Behind a robot's turret a sloping tail holds the cable branches. Fitters reach them through a hand hole, which this part closes.

Positions are in the plane of the tail's seat: u runs down the slope from a step in the turret that stands square to the seat, v to each side of the middle.
- The hand hole runs from u = 36 to 92, is 104 mm wide and has R20 corners.
- Five M4 threads, 8 mm deep: (16, 0), (16, ±82) and (103, ±33).
- The tail's outline at the seat passes through (7, ±100), (72, ±75), (114, ±43) and (133, 0). Its sides are vertical while the seat slopes at 34°. The part should carry these sides on without a ledge.
- Splashes and grinding dust outside; no load but a leaning hand.
- It is in plain view and is taken off for service.
- 300 a year.

The outline is a curve with sides that lean up to 34° off square to the seat, which is awkward to cut from plate but free in a mould. So the cover is sand cast in A356, then faced, drilled, tumbled and painted.

It is 10 mm thick at the rim. That buries the M4 cap heads in 4.5 mm counterbores and leaves 5.5 mm under them, so a 12 mm screw engages 6.5 mm of the 8 mm thread. Over the hand hole nothing has to be clamped. There a pocket 5.5 mm deep leaves a 4.5 mm skin and saves about 80 g. The pocket's sides slope at 10° so that the pattern draws, and its mouth stays just inside the hole's edge, which keeps the whole seat for sealing.

The front edge stands at least 0.4 mm off the turret's step. That is room for paint, but not for a sand casting's tolerance of about ±0.8 mm. So the drill jig must stop against this edge: the holes then keep their distance from it, and the cover doesn't jam. The upper outer edge is rounded 4 mm for the hand.

CAD program (build123d, mm):

```python
"""Tail cover."""

import math
from typing import NamedTuple
from build123d import *

PITCH = {3: 0.5, 4: 0.7, 5: 0.8, 6: 1, 8: 1.25, 10: 1.5, 14: 2, 32: 1.5}
TAP_DRILL = {3: 2.5, 4: 3.3, 5: 4.2, 6: 5, 8: 6.8, 10: 8.5, 14: 12, 32: 30.5}
CLEAR = {3: 3.4, 4: 4.5, 5: 5.5, 6: 6.6, 8: 9, 10: 11, 14: 15.5}
DRILL_POINT = 140


class Holes(NamedTuple):
    """Like holes in one face. The face's z looks at the drill."""

    face: Plane
    spots: list
    d: float
    deep: float
    kind: str = "plain"  # or "tapped", "reamed"
    through: bool = False
    head: tuple = ()  # counterbore or spot face: diameter, depth
    sink: float = 0  # diameter of a countersink
    above: float = 0  # how far the casting stands over the face
    chip_room: float = 3  # pitches that a blind tapped hole is drilled past the tap's tip


def both_sides(spots):
    """The spots and their mirror images in the face's x axis."""
    return [*spots, *((u, -v) for u, v in spots if v)]


TURRET_FOOT = 190
TAIL = [(50, 112), (111, 100), (165, 75), (200, 43), (216, 0)]
TAIL_TOP = (111, 319)
TAIL_SLOPE = 34
TAIL_COVER = 10
TAIL_COVER_EDGE = 4
TAIL_HATCH = (36, 92, 104, 20)  # down the slope: from, to, width, corner radius
TAIL_FACE = Plane((TAIL_TOP[0], 0, TAIL_TOP[1]), x_dir=(1, 0, 0), z_dir=(0, 0, 1)).rotated((0, TAIL_SLOPE, 0))
TAIL_SEAT = TAIL_FACE.offset(-TAIL_COVER)
TAIL_SPOTS = both_sides([(16, 0), (16, 82), (103, 33)])
COVER_GAP = 0.4


def turned(profile):
    """The solid that a profile of (radius, z) sweeps about z."""
    return Solid.revolve(Face(Wire.make_polygon([(r, 0, z) for r, z in profile])), 360, Axis.Z)


def drilled_depth(holes):
    """To the end of the full diameter; a blind hole goes on past its tap or reamer."""
    blind = not holes.through
    return holes.deep + blind * {"tapped": holes.chip_room * PITCH.get(holes.d, 0), "reamed": 1.5}.get(holes.kind, 0)


def drill_d(holes):
    return {"tapped": TAP_DRILL.get(holes.d), "reamed": round(holes.d - 0.2, 1)}.get(holes.kind, holes.d)


def hole_shape(holes):
    r, top = holes.d / 2, holes.above + 0.01
    if holes.head:
        mouth = [(holes.head[0] / 2, top), (holes.head[0] / 2, -holes.head[1]), (r, -holes.head[1])]
    elif holes.sink:
        mouth = [(holes.sink / 2 + top, top), (r, r - holes.sink / 2)]
    else:
        mouth = [(r, top)]
    if holes.through:
        end = [(r, -holes.deep - 0.01), (0, -holes.deep - 0.01)]
    else:
        core, deep = drill_d(holes) / 2, drilled_depth(holes)
        end = [(r, -holes.deep), *([(core, -holes.deep), (core, -deep)] if core < r else []), (0, -deep - core / math.tan(math.radians(DRILL_POINT / 2)))]
    return turned([(0, top), *mouth, *end])


def drill(*groups):
    """Cuts groups of holes from the part that is being built."""
    add([holes.face * Pos(spot) * shape for holes in groups for shape in [hole_shape(holes)] for spot in holes.spots], mode=Mode.SUBTRACT)


def pad(face, outline, deep, draft=3):
    """A boss whose top is the outline on that face, and which widens into the casting."""
    return Solid.extrude_taper((face * outline).face(), face.z_dir * -deep, -draft)


def rounded(wide, high, radius):
    with BuildSketch() as outline:
        RectangleRounded(wide, high, radius)
    return outline.sketch


def tail_prism(wall=0):
    """The tail's plan, upright, up to its sloping top."""
    plan = [(x - wall * k / (len(TAIL) - 1), max(y - wall, 0)) for k, (x, y) in enumerate(TAIL)]
    with BuildPart() as prism:
        with BuildSketch(Plane.XY.offset(TURRET_FOOT)):
            with BuildLine():
                side = Spline(*plan, *[(x, -y) for x, y in plan[-2::-1]])
                Line(side @ 1, side @ 0)
            make_face()
        extrude(amount=200)
        split(bisect_by=TAIL_FACE.offset(-TAIL_COVER - wall if wall else 0), keep=Keep.BOTTOM)
    return prism.part


TAIL_COVER_HOLES = Holes(Plane.XY.offset(TAIL_COVER), TAIL_SPOTS, CLEAR[4], TAIL_COVER, through=True, head=(8, 4.5))


def tail_cover_pocket():
    start, end, wide, corner = TAIL_HATCH
    return pad(Plane((0, 0, TAIL_COVER - 4.5)), Pos((start + end) / 2, 0) * rounded(end - start - 2, wide - 2, corner - 1), TAIL_COVER - 4.5, 10)


def tail_cover_blank():
    with BuildPart() as cover:
        add(TAIL_SEAT.location.inverse() * tail_prism())
        add(Solid.make_wedge(200, TAIL_COVER + 1, 300, 0.4, 0, 200, 300, Plane((COVER_GAP, 150, 0), x_dir=(1, 0, 0), z_dir=(0, -1, 0))), mode=Mode.INTERSECT)
        fillet(cover.edges().group_by(Axis.Z)[-1].sort_by(SortBy.LENGTH)[-1], TAIL_COVER_EDGE)
        add(tail_cover_pocket(), mode=Mode.SUBTRACT)
    return cover.part


with BuildPart() as cover:
    add(tail_cover_blank())
    drill(TAIL_COVER_HOLES)

result = cover.part
```
